The rear end of a compact air cylinder has to rock on a fixed pivot, and this piece joins the two. Two a year are enough.

Datum: the cylinder's rear face, 48 mm square. It has four M6 threads, 10 mm deep, on a 32.5 mm square, and a central seat 9 mm across and 2 mm deep. The pivot's axis lies 28 mm behind the face and crosses the cylinder's axis at a right angle. That distance is set by the linkage.

The pivot is a steel sleeve, 11.97 mm across, between two lugs 16 mm apart. Round the pivot the lugs have an 11.5 mm radius. A dry composite bush runs on the sleeve; it is 12 mm inside, 14.04 mm outside and 15 mm long.

The cylinder pushes with 483 N and pulls with 415 N, and rocks through about 7°. Nothing may stand out beyond the cylinder's sides.

A pivot 28 mm behind the face and two pieces a year point to milling from a block. I use 6061-T6, in three set-ups: bore and round end, tongue and flange, back face and holes.

The flange is 44 mm square and 5 mm thick, inside the cylinder's outline, with 6.6 mm holes for the M6 screws. A pilot 8.9 mm across and 1.5 mm high centres it in the seat without touching the bottom. The flange's sides are hollowed to a 28 mm waist.

The tongue is 15 mm thick, as long as the bush, and runs with 0.5 mm on each side between the lugs. Its end has an 11 mm radius round the 14 mm bore, so the wall is 4 mm. Under pull that gives 415 / (2 × 4 × 15) = 3.5 MPa. The bush is pressed in, and a 0.5 mm lead on one side starts it straight.

CAD program (CadQuery, mm):

```python
"""Rear eye. Its flange bears on z = 0, and the pivot runs along x."""

import cadquery as cq

EYE_REACH = 28
EYE_FLANGE, EYE_FLANGE_T, EYE_FLANGE_R = 44, 5, 5.5
EYE_WAIST, EYE_WAIST_R = 28, 10  # across the hollows in its sides
EYE_W, EYE_R = 15, 11
EYE_BORE = 14  # H7, for the bush
EYE_LEAD = 0.5
EYE_PILOT, EYE_PILOT_H = 8.9, 1.5  # centres it in the rear cover
EYE_CLEAR = 6.6
CYL_HOLES = 32.5

flange = (
    cq.Workplane("XY")
    .rect(EYE_FLANGE, EYE_FLANGE)
    .extrude(-EYE_FLANGE_T)
    .edges("|Z")
    .fillet(EYE_FLANGE_R)
    .rarray(EYE_WAIST + 2 * EYE_WAIST_R, 1, 2, 1)
    .circle(EYE_WAIST_R)
    .cutThruAll()
    .rarray(CYL_HOLES, CYL_HOLES, 2, 2)
    .circle(EYE_CLEAR / 2)
    .cutThruAll()
)

lug = (
    cq.Workplane("YZ")
    .moveTo(-EYE_R, 0)
    .lineTo(-EYE_R, -EYE_REACH)
    .threePointArc((0, -EYE_REACH - EYE_R), (EYE_R, -EYE_REACH))
    .lineTo(EYE_R, 0)
    .close()
    .extrude(EYE_W / 2, both=True)
    .copyWorkplane(cq.Workplane("YZ", origin=(EYE_W / 2, 0, 0)))
    .pushPoints([(0, -EYE_REACH)])
    .cskHole(EYE_BORE, EYE_BORE + 2 * EYE_LEAD, 90)
)

pilot = (
    cq.Workplane("XY")
    .circle(EYE_PILOT / 2)
    .extrude(EYE_PILOT_H)
    .faces(">Z")
    .edges()
    .chamfer(EYE_LEAD)
)

result = flange.union(lug).union(pilot)
```
